Design the turning output of a robot's base and shoulder joints: it carries 107 N m at peak from the gear into the next link. 4,000 a year, with grease inside and splash outside.

Take the gear ring's end face as zero, outward as positive. The ring is 70 mm across, with sixteen M3 threads on a 62 mm circle. The next link's sleeve, 84 mm H7, runs from 0.5 to 10 mm; sixteen radial M3 screws enter at 5.5 mm, and a 3 mm dowel fits a slot in its floor at 38.5 mm radius, midway between two of these screws. A fixed lip seal, 84 x 92 x 3 mm, lies from −0.5 to −3.5 mm and needs a hard track. In the middle, the motor shaft's 20 mm nose runs in a 20 x 26 x 4 mm seal, and a cable tube comes in from outside with a 38 mm head 3 mm thick, a 21.99 mm h6 pilot and three screws on a 32 mm circle.

Concentric seats on both sides call for turning, from 6061-T6 bar. Hard anodising gives the lip seal a track that bare aluminium couldn't.

One outside diameter, 84 mm less 0.03, serves as spigot and as seal track. A lip 4 mm high reaches over the gear ring and centres it. Each gear screw carries 107 / 0.031 / 16 = 216 N, and its head sinks below the face in a counterbore 3.5 mm deep.

The radial holes reach in to about 34 mm radius, just where the counterbores of the gear screws end. So I turn the two rings of sixteen by half a pitch, and they pass between each other.

O-rings lie in grooves in the rim, against splash, and in the face toward the gear, against grease. The middle has the 26 mm seat for the shaft's seal, then the 22 mm bore for the tube, and a 3 mm recess that sinks its head. The tube's threads go through into the grease, so those screws need thread lock.

CAD program (build123d, mm):

```python
"""Large output flange. z = 0 is the gear ring's end face; Z points inward, to the gear, so the brief's outward sizes are negative here."""

import math
from types import SimpleNamespace as Sizes
from build123d import *

SEAM_GAP = 0.5  # between a sleeve and the housing that turns on it
SLEEVE_DEPTH = 9.5
SLEEVE_LIP = 1.5
BAND_WIDTH = 7
ORING_CORD, ORING_Z, ORING_GROOVE, ORING_DEPTH = 1, 1.7, 1.4, 0.8  # in every spigot, squeezed by a fifth
SEAM_SCREW_Z = SLEEVE_LIP + BAND_WIDTH / 2
SEAM_LEDGE = 7.5  # the radial threads are 0.5 shorter than this
DOWEL_D, DOWEL_LENGTH, DOWEL_INSET = 3, 8, 3.5
SEAM_FIT = 0.03
LEAD, EASE = 0.5, 0.3  # lead-in chamfers, large and small
M3 = 3
M3_CORE = 2.5
M3_CLEAR = 3.4
WALL = 4
WEB = 7
FLANGE_LIP = 4  # centres the circular spline and carries the track of the output seal
FLANGE_THICK = SLEEVE_DEPTH + SEAM_GAP
FLANGE_COUNTERBORE, FLANGE_WEB = 3.5, 7
OUTPUT_SEAL_STEP = 1
FRONT_BEARING_Z, BEARING_WIDTH = 24.5, 7
FACE_GROOVE, FACE_GROOVE_DEPTH = 1.3, 0.75  # of the O-rings on both faces of a gear, squeezed by a quarter
END_TURNS = 4
WAVE_WASHER = 1
BRAKE_LENGTH = 14
RING_WEB, RING_THICK = 2.5, 1.8  # of the motor's encoder ring, and of the output's
SHAFT_NUT = 2.5
TUBE_NUT = 3
LEG_SKIRT_WALL = 1.5
READER_THICK = 1.6
READER_GAP = 0.6
ENCODER_PLATE_THICK = 5
TUBE_BEARING_WIDTH = 4
TUBE_SCREW_ANGLES = [60, 180, 300]
SPACER_LENGTH = 6
BOARD_THICK = 1.6


def joint_sizes(**given):
    """One size of joint. Z runs into the joint, X toward the flange's dowel."""
    s = Sizes(**given)
    s.spigot = s.gear_d - 6
    s.dowel_r = s.spigot / 2 - DOWEL_INSET
    s.gear_screw_r = s.gear_d / 2 - 3
    s.output_seal_d = s.gear_d + 2 * OUTPUT_SEAL_STEP
    s.flange_angles = [360 * k / s.flange_screws for k in range(s.flange_screws)]
    s.seam_angles = [a + 180 / s.flange_screws for a in s.flange_angles]  # one seam screw between each two of the flange
    s.race_d = s.gear_d - 14
    s.spline_d = s.gear_d - 20
    s.nose_seal_d = s.nose_d + 6
    s.tube_pilot_d = s.nose_d + 2
    s.tube_screw_r = s.nose_seal_d / 2 + 3
    s.leg_r = s.stator_d / 2 + 4
    s.leg_side = s.leg_r * math.sqrt(0.5) - 4
    s.plate_d = s.stator_d + 14
    s.legs_d = s.plate_d + 2 * LEG_SKIRT_WALL
    s.lead_notch_r = s.stator_d / 2 - 6
    s.brake_screw_r = s.brake_d / 2 - 3.5
    s.reader_screw_r = s.ring_d / 2 + 4
    s.reader_d = 2 * s.reader_screw_r + 5
    s.web_z = s.gear_z - s.gear_grip + s.gear_screw - WEB
    s.spline_ring, s.flexspline_ring = s.flex_d + 1, s.stator_d + 3  # bores of the gear's two O-rings
    s.stack_z = FRONT_BEARING_Z + BEARING_WIDTH + 1 + END_TURNS
    s.rear_bearing_z = s.stack_z + s.rotor_seat + END_TURNS + 1
    s.motor_end_z = s.rear_bearing_z + 3
    s.brake_z = s.rear_bearing_z + BEARING_WIDTH + WAVE_WASHER + 1.5
    s.ring_z = s.brake_z + BRAKE_LENGTH + 0.5
    s.shaft_end_z = s.ring_z + RING_WEB + SHAFT_NUT
    s.output_ring_z = s.shaft_end_z + 0.5
    s.ring_top_z = s.output_ring_z + RING_THICK
    s.encoder_plate_z = s.ring_top_z + READER_GAP + READER_THICK
    s.deck_z = s.encoder_plate_z + ENCODER_PLATE_THICK
    s.tube_bearing_z = s.encoder_plate_z + 0.5
    s.tube_end_z = s.tube_bearing_z + TUBE_BEARING_WIDTH + TUBE_NUT
    s.board_z = s.deck_z + SPACER_LENGTH
    s.post_z = s.board_z + BOARD_THICK
    s.cap_seat_z = s.post_z + s.post
    return s


MAIN_SHAFT = dict(gear_screw=30, plate_angles=[105, 255], rotor_seat=20, shaft_bore=17, nose_d=20, nose_seal=4, circlip=1.2, circlip_groove_d=19, shaft_end_d=23, shaft_flats=21, journal=25,
                  rotor_bore=28, bearing_d=37, hub_d=40, seal_d=32, tube_d=16, tube_bore=12, tube_seat=15, tube_bearing_d=21, ring_d=44, post=18, flange_screws=16, wall=WALL)
LARGE = joint_sizes(name="Large", d=96, belly_d=102, belly_z=68, top_d=94, length=137, port_z=60, port_end=65.5, rim_z=101, disc_d=69,
                    gear_d=90, gear_z=29, gear_grip=20, flex_d=51, flange_screw_r=31, gear_angles=[30 * k for k in range(12)], stator_d=70, stack=20, rotor_d=42, brake_d=60, **MAIN_SHAFT)
OVER = Rot(180, 0, 0)


def sin(degrees):
    return math.sin(math.radians(degrees))


def cos(degrees):
    return math.cos(math.radians(degrees))


def tan(degrees):
    return math.tan(math.radians(degrees))


def polar(r, angle, z=0):
    return Vector(r * cos(angle), r * sin(angle), z)


def half_section(*run):
    """A sketch on XZ through (radius, z) corners; a list among them is a smooth curve, and a corner's third number rounds it."""
    edges, last = [], None
    parts = [[Vector(r, 0, z) for r, z, *_ in (item if isinstance(item, list) else [item])] for item in run]
    for points in parts + [parts[0][:1]]:
        if last is not None and (points[0] - last).length > 1e-6:
            edges.append(Edge.make_line(last, points[0]))
        if len(points) > 1:
            edges.append(Edge.make_spline(points))
        last = points[-1]
    face = Face(Wire(edges))
    for item, points in zip(run, parts):
        if isinstance(item, tuple) and len(item) == 3:
            face = face.fillet_2d(item[2], [face.vertices().sort_by_distance(points[0])[0]])
    return face


def ring_section(bore, d, z0, z1):
    return half_section((bore / 2, z0), (d / 2, z0), (d / 2, z1), (bore / 2, z1))


def on_circle(r, z, angles, turn=Rot()):
    return [Pos(polar(r, a, z)) * turn for a in angles]


def radial(r, z, angles):
    """Places on a cylinder, each with its Z pointing outward."""
    return [Rot(0, 0, a) * Pos(r, 0, z) * Rot(0, 90, 0) for a in angles]


def holes(name, places, d, depth, thread=0, tap=0, sink=0, ream=False, flat=False):
    """Equal holes, each going down its place's Z. thread is the size and tap its depth; sink is a countersink's diameter."""
    return Sizes(name=name, places=places, d=d, depth=depth, thread=thread, tap=tap, sink=sink, ream=ream, flat=flat)


def tapped(name, places, tap, through=False):
    return holes(name, places, M3_CORE, tap + (1.5 if through else 1), M3, tap)


def cut_holes(*groups):
    for h in groups:
        r, mouth = h.d / 2, (h.thread or h.d) / 2
        wall = [(h.sink / 2, 0.5), (h.sink / 2, 0), (mouth, mouth - h.sink / 2)] if h.sink else [(mouth, 0.5)]
        wall += [(mouth, -h.tap), (r, -h.tap)] if h.thread else []
        tip = 0 if h.flat else r / tan(59)
        with Locations(*h.places):
            add(Solid.revolve(half_section((0, 0.5), *wall, (r, -h.depth), (0, -h.depth - tip)), 360, Axis.Z),
                rotation=(0, 0, 50), mode=Mode.SUBTRACT)


def cut_face_groove(bore, z, way):
    """For an O-ring of that bore, in the face at z; the metal lies toward `way`."""
    middle = bore + ORING_CORD
    revolve(ring_section(middle - FACE_GROOVE, middle + FACE_GROOVE, *sorted((z, z + way * FACE_GROOVE_DEPTH))), mode=Mode.SUBTRACT)


def dowel_place(place, size):
    return place * Pos(size.dowel_r, 0, -SLEEVE_DEPTH)


def cut_oring_groove(place, size):
    """In the spigot that goes into the sleeve at that place, between the sleeve's mouth and the screws."""
    with Locations(place):
        add(Solid.revolve(ring_section(size.spigot - 2 * ORING_DEPTH, size.spigot + 1, -ORING_Z - ORING_GROOVE / 2, ORING_GROOVE / 2 - ORING_Z), 360, Axis.Z), mode=Mode.SUBTRACT)


def spigot_holes(place, size, through):
    """Threads and dowel of the spigot that goes into the sleeve at that place."""
    return [tapped("SEAM THREADS", [place * p for p in radial(size.spigot / 2, -SEAM_SCREW_Z, size.seam_angles)], SEAM_LEDGE + (1 if through else -0.5), through),
            holes("DOWEL", [dowel_place(place, size) * OVER], DOWEL_D, DOWEL_LENGTH / 2 + 1.5, ream=True)]


def flange_holes(s):
    seam, dowel = spigot_holes(Pos(0, 0, -SEAM_GAP), s, through=False)
    mouths = on_circle(s.flange_screw_r, -FLANGE_THICK, s.flange_angles, OVER)
    return Sizes(rim=[seam], face=[holes("SPLINE SCREWS", mouths, M3_CLEAR, FLANGE_THICK + 0.5), holes("COUNTERBORES", mouths, 6, FLANGE_COUNTERBORE, flat=True), dowel,
                                   tapped("TUBE SCREWS", on_circle(s.tube_screw_r, -FLANGE_WEB, TUBE_SCREW_ANGLES, OVER), FLANGE_WEB + 1, through=True)])


def flange_outline(s):
    """Spigot and seal track, the pilot of the circular spline, the seat of the nose seal, and the bore that centres the cable tube."""
    rim, pilot, seal, bore, recess = (s.spigot - SEAM_FIT) / 2, s.spline_d / 2, s.nose_seal_d / 2, s.tube_pilot_d / 2, s.flange_screw_r - 4
    return [(bore + EASE, -FLANGE_WEB), (recess, -FLANGE_WEB), (recess, -FLANGE_THICK), (rim - LEAD, -FLANGE_THICK), (rim, LEAD - FLANGE_THICK), (rim, FLANGE_LIP - LEAD),
            (rim - LEAD, FLANGE_LIP), (pilot + LEAD, FLANGE_LIP), (pilot, FLANGE_LIP - LEAD), (pilot, 0), (seal + EASE, 0), (seal, -EASE), (seal, -s.nose_seal),
            (bore, -s.nose_seal), (bore, EASE - FLANGE_WEB)]


s = LARGE

with BuildPart() as piece:
    revolve(half_section(*flange_outline(s)))
    cut_oring_groove(Pos(0, 0, -SEAM_GAP), s)
    cut_face_groove(s.spline_ring, 0, -1)
    cut_holes(*flange_holes(s).rim, *flange_holes(s).face)

result = piece.part
```
